A cleaning robot drags a flat felt mop behind it to wipe up the last film of water. This is the backing that keeps the felt flat.

- Felt: 838 × 102 mm, 8 thick, held below by self-adhesive hook tape. It weighs up to 0.7 kg wet.
- Two brackets carry the backing from above. Each has a foot 80 mm long in the driving direction, with two M4 screws 56 apart in that direction. The screws stand 126.5 mm either side of the middle.
- The brackets' feet lie 6 mm above the felt's upper face.
- The felt must wipe over nearly its whole length, and the ends must not droop when the mop is lifted.
- It works in water and detergent.
- Yearly need: 300.

The ends overhang the screws by nearly 290 mm, so a thin flat strip would droop. A constant section with ribs is stiff along its length and light, and it suits an extrusion. The year's need is about 250 m, and a simple die is cheap.

I choose 6063-T6, which extrudes well and doesn't rust. The section is 96 mm wide and 2.5 thick, with a flat underside for the tape. Two ribs rise to 6 mm, 56 apart, exactly where the screws come. So they stiffen the plate, carry the brackets' feet and give each M4 thread 6 mm of metal. Small lips stiffen the edges.

With a second moment of 660 mm⁴ and about 17 N/m of plate and wet felt, an end sags by 0.8 mm: 0.3 mm from the bending of the overhang itself, and 0.5 mm because the 253 mm between the brackets bows upward and the brackets tilt with it. Over nearly 290 mm that is still no droop.

The section is sawn to 830 mm, 4 short of the felt at each end, so soft felt meets the wall first. Four tapped holes finish it.

The part in CadQuery (millimetres):

```python
"""Mop plate."""

import cadquery as cq

MOP_LONG, MOP_WIDE, CLOTH_T, MOP_TOP, MOP_RIB = 830, 96, 8, 14, 28
MOP_BAR_LONG = 224
MOP_X = MOP_BAR_LONG / 2 - 0.5


def both(points):
    """An outline that is symmetric in u, from its right half."""
    return [*points, *[(-u, v) for u, v in points[::-1]]]


edge, high = MOP_WIDE / 2, MOP_TOP - CLOTH_T
mop_section = both([(edge, 0), (edge, 4), (edge - 2.5, 4), (edge - 4, 2.5), (MOP_RIB + 6, 2.5), (MOP_RIB + 4, high), (MOP_RIB - 4, high), (MOP_RIB - 6, 2.5)])

plate = (
    cq.Workplane("YZ")
    .polyline(mop_section)
    .close()
    .extrude(MOP_LONG / 2, both=True)
    .copyWorkplane(cq.Workplane("XY", origin=(0, 0, high)))
    .rarray(2 * (MOP_X + 15), 2 * MOP_RIB, 2, 2)
    .hole(4)
)

result = plate
```
